This is the left end of a sealed cabinet of warm, damp gas for cell work; a water tank and a condenser hang on its outside. Sizes are in mm, back and up from the lower front corner.
- Closes the end of a bent acrylic shell, 10 thick: 640 deep at the bottom, 655 high, front leaning back 15°, front bends of radius 20 outside.
- Tank passages: mist 50 × 22 at (564, 163); gas 10 across at (420, 65); trap 20 across at (584, 341).
- Condenser at (577, 460): inner part 66 wide, from 60 below to 58 above centre; flange 96 × 150 with M4 screws at ±41, ±69.
- Threads: G1/8 at (584, 315), M12 at (545, 570), M32 × 1.5, 9 long, at (596, 603).
- Inside pressure to 1 kPa; wiped with dilute bleach.
- 80 a year.

The wall has to seal a bent shell whose bends will vary a little. I let it lap over the shell's end instead of fitting inside, so its outline simply repeats the shell's, with 20 mm front corners, and the shell's 10 mm edge becomes the cement joint.

Acrylic cements to the shell and stands dilute bleach. At 10 mm thick, a strip spanning the full 655 mm height sees 0.001 × 655² / 8 / 16.7 = 3.2 MPa at 1 kPa, which is low. The same thickness holds the relief valve's 9 mm thread and gives the M4 screws two diameters, so no bosses are needed.

It is routed from sheet in one setting, then tapped. The condenser window is 72 × 126 mm, which clears the unit's inner part by 3 mm at each side and still lies under its flange. Window corners are round, as the cutter leaves them.

The part in OpenSCAD (millimetres):

```openscad
// Left wall. x runs back from the lower front corner; y runs up from 25 below that corner, so heights here are 25 more than in the brief.

$fn = 96;

G18 = 9.73;
DEPTH = 640;
BOTTOM = 25;
TOP = 680;
SLOPE = 15;
WALL = 10;
BEND_R = 20;
DUCT_Y = 577;
SWEEP = [[420, 90], [420, 188]];
SWEEP_D = 10;
MIST_AT = [564, 188];
MIST_WINDOW = [50, 22];
TRAP_INLET = [584, 366];
CONDENSATE_AT = [584, 340];
CONDENSER_AT = [DUCT_Y, 485];
CONDENSER_CUT = [72, 126];
CONDENSER_SCREWS = [for (y = [-41, 41], z = [-69, 69]) [y, z]];
SIDE_GLAND = [545, 595];
RELIEF_AT = [596, 628];
RELIEF_D = 32;  // 0.34 kPa at 150 L/min

// How far back, at height z, a plane lies that is inset behind the sloping front.
function front_y(z, inset = 0) = (z - BOTTOM) * tan(SLOPE) + inset / cos(SLOPE);

module holes(points, d) {
    for (p = points)
        translate(p) circle(d = d);
}

module windows(points, size, radius = 5) {
    for (p = points)
        translate(p)
            offset(r = radius)
                square([size[0] - 2 * radius, size[1] - 2 * radius], center = true);
}

// The cabinet seen from the side, with both front corners round.
module side_outline(z0, z1, back, radius) {
    hull() {
        for (z = [z0 + radius, z1 - radius])
            translate([front_y(z, radius), z]) circle(r = radius);
        translate([back - radius, z0]) square([radius, z1 - z0]);
    }
}

linear_extrude(height = WALL)
    difference() {
        side_outline(BOTTOM, TOP, DEPTH, BEND_R);
        windows([MIST_AT], MIST_WINDOW, 10);
        windows([CONDENSER_AT], CONDENSER_CUT);
        translate(CONDENSER_AT) holes(CONDENSER_SCREWS, 4);
        holes([SWEEP[0]], SWEEP_D);
        holes([TRAP_INLET], 20);
        holes([CONDENSATE_AT], G18);
        holes([SIDE_GLAND], 12);
        holes([RELIEF_AT], RELIEF_D);
    }
```
